Please design the fixed pole of a small 24 V solenoid. It attracts the armature, ends its stroke and closes the top of the pressurised guide tube for good.

Datum is the tube's upper end, z up along its axis.

- Guide tube: stainless, 6.1 mm bore, 6.4 mm outside, ground to length.
- Armature: 6 mm across, its flat steel top at z -2.8 when the pilot is shut. That face carries 0.05 mm of chrome and must travel 0.25 mm.
- Armature spring: 2.7 mm outside, stands in the armature and pushes up to 0.35 N against your part.
- Bobbin: 6.5 mm bore round the tube and your part.
- Steel frame: a 4.5 mm hole from z 6.4 to 9.6. The frame is fixed separately and must not force your part sideways.
- Housing roof at z 10.

Air inside the tube reaches 0.9 MPa at proof, which is 26 N on a 6.1 mm circle. Nothing can be adjusted after assembly. Yearly need: 20,000.

With no adjustment later, the armature's 0.25 mm stroke depends on how far this pole reaches into the tube. The pole is 2.5 mm long below a shoulder that rests on the tube's ground end. Both faces are turned in one chucking, so their distance does not suffer from reclamping.

430 stainless is magnetic, resists rust without plating and can be laser-welded to the tube. The weld runs all round the shoulder and seals the air in. At proof, 26 N on the tube's section of π × 6.25 × 0.15 = 2.9 mm² is 9 MPa.

The pole measures 6.08 mm in the 6.1 mm bore, which centres it. Above the shoulder the core is 6.4 mm, flush with the tube, so it fills the bobbin's bore with steel. That section ends 0.5 mm short of the frame.

A 4.4 mm stud goes on into the frame's 4.5 mm hole. The 0.05 mm a side lets it float, yet is a short gap for the flux. A chamfer of 0.4 mm leads it in.

CAD program (CadQuery, mm):

```python
"""Core. Here z 0 is the pole's face; the tube's upper end, the brief's datum, is at z 2.5."""

import cadquery as cq

GUIDE_D = 6.4
POLE_D = 6.08
POLE_L = 2.5
CORE_SHOULDER = 8.4
CORE_L = 12
STUD_D = 4.4
BREAK = 0.2  # chamfer on turned edges

result = (
    cq.Workplane("XY")
    .circle(POLE_D / 2)
    .extrude(POLE_L)
    .faces(">Z")
    .workplane()
    .circle(GUIDE_D / 2)
    .extrude(CORE_SHOULDER - POLE_L)
    .faces(">Z")
    .workplane()
    .circle(STUD_D / 2)
    .extrude(CORE_L - CORE_SHOULDER)
    .faces("<Z")
    .edges()
    .chamfer(BREAK)
    .faces(">Z")
    .edges()
    .chamfer(2 * BREAK)
)
```
